For the hand control of a bedside therapy machine: the part that the patient's fingers press. Positions are from the case's lower end and its centre line.

- Six keys at 30, 48 and 66 mm, 11 mm to each side. The case openings are 16.6 x 11.6 mm.
- One stop key at 84 mm, in an opening of 38.6 x 14.6 mm. It must be found by feel, in the dark.
- The case wall is 2.4 mm thick. Its inner face is 8 mm above the circuit board.
- One switch lies under the middle of each small key. Two lie under the stop key, 11 mm to each side. They may stand up to 5 mm above the board.
- Free room inside: 57 mm wide, from 16 to 125 mm.
- Wet hands and disinfectant are normal, and liquid must not run through the openings.
- 2,000 a year.

Seven separate keys would leave seven leaks. All of them therefore grow from one silicone mat, 47 x 76 x 1 mm, which lies against the inside of the case and closes every opening. Silicone stands up to disinfectant, and the thin mat is its own spring.

A rim 2 mm thick and 7.4 mm high runs round the mat and stands on the board. It presses the mat to the case without glue or screws: rim and mat together are 7.4 + 1 = 8.4 mm high, and the room between board and case is 8 mm, so the closed case squeezes them by 0.4 mm, about 5 %. A 7 mm rim would only just fill that room; nothing would be squeezed, and liquid could creep round the mat's edge.

The small keys are 16 x 11 mm, with 0.3 mm round them, and stand 0.6 mm proud. The stop key is a 38 x 14 mm bar that stands 2 mm proud, so a thumb finds it by width and height. Under the mat, 4 mm plungers reach to 5.2 mm above the board, just over the switches. The bar has two, so a press at either end works.

The keys taper by 2° to leave the mould. Compression moulding needs only a simple tool, parted at the mat.

CAD program (FreeCAD, mm):

```python
"""Keypad. x and y run from the case's centre line and lower end; z = 0 lies 5.6 below the circuit board's upper face, and the keys point to +z."""

import math
import FreeCAD as App
import Part
from FreeCAD import Vector


def tan(degrees):
    return math.tan(math.radians(degrees))


SIDES = (-1, 1)
DRAFT = 1
BOARD_T = 1.6
SHELL_H, SHELL_WALL, HANDSET_BOARD_Z = 16, 2.4, 4
KEY_X, STOP_KEY_Y = 11, 84
KEYS, KEY_SIZE = [(side * KEY_X, y) for y in (30, 48, 66) for side in SIDES], (16, 11)
STOP_KEY_SIZE, STOP_SWITCHES = (38, 14), [(side * KEY_X, STOP_KEY_Y) for side in SIDES]  # a wide, high bar that is found by feel


def taper(diameter, start, end, draft=DRAFT):
    """A round pin along Z that has its diameter at start and narrows toward end; a negative draft widens it."""
    length = abs(end - start)
    return Part.makeCone(diameter / 2, diameter / 2 - length * tan(draft), length,
                         Vector(0, 0, start), Vector(0, 0, end - start))


def rounded_rectangle(width, height, radius, centre):
    """A closed wire parallel to XY, centred on a point."""
    x, y = width / 2, height / 2
    a, b = x - radius, y - radius
    up = Vector(0, 0, 1)

    def line(x1, y1, x2, y2):
        return Part.makeLine(centre + Vector(x1, y1, 0), centre + Vector(x2, y2, 0))

    def corner(cx, cy, start):
        return Part.makeCircle(radius, centre + Vector(cx, cy, 0), up, start, start + 90)

    return Part.Wire([
        line(-a, -y, a, -y), corner(a, -b, 270),
        line(x, -b, x, b), corner(a, b, 0),
        line(a, y, -a, y), corner(-a, b, 90),
        line(-x, b, -x, -b), corner(-a, -b, 180),
    ])


def key(size, radius, height, position, draft=2):
    """A key with rounded corners that stands on the mat and narrows upward."""
    x, y = position
    inset = height * tan(draft)
    bottom = rounded_rectangle(size[0], size[1], radius, Vector(x, y, MAT_Z + 1))
    top = rounded_rectangle(size[0] - 2 * inset, size[1] - 2 * inset, radius - inset,
                            Vector(x, y, MAT_Z + 1 + height))
    return Part.makeLoft([bottom, top], True, True)


MAT_Z = SHELL_H - SHELL_WALL - 1  # underside of the keypad's mat
RIM_SQUEEZE = 0.4  # the rim is drawn free; the closed case squeezes it by this, which seals the mat's edge

middle = (KEYS[0][1] + STOP_KEY_Y) / 2
rim_z = HANDSET_BOARD_Z + BOARD_T - RIM_SQUEEZE  # the rim stands on the board
foot = Vector(0, middle, rim_z)
outside = Part.Face(rounded_rectangle(47, 76, 4, foot)).extrude(Vector(0, 0, MAT_Z + 1 - rim_z))
inside = Part.Face(rounded_rectangle(43, 72, 2, foot)).extrude(Vector(0, 0, MAT_Z - rim_z))
keypad = outside.cut(inside)

keys = [key(KEY_SIZE, 3, SHELL_WALL + 0.6, position) for position in KEYS]
keys.append(key(STOP_KEY_SIZE, 3, SHELL_WALL + 2, (0, STOP_KEY_Y)))

# plungers over the switches
plungers = [taper(4, MAT_Z, MAT_Z - 1.8).translated(Vector(x, y, 0)) for x, y in KEYS + STOP_SWITCHES]

result = keypad.multiFuse(keys + plungers).removeSplitter()
Part.show(result)
```
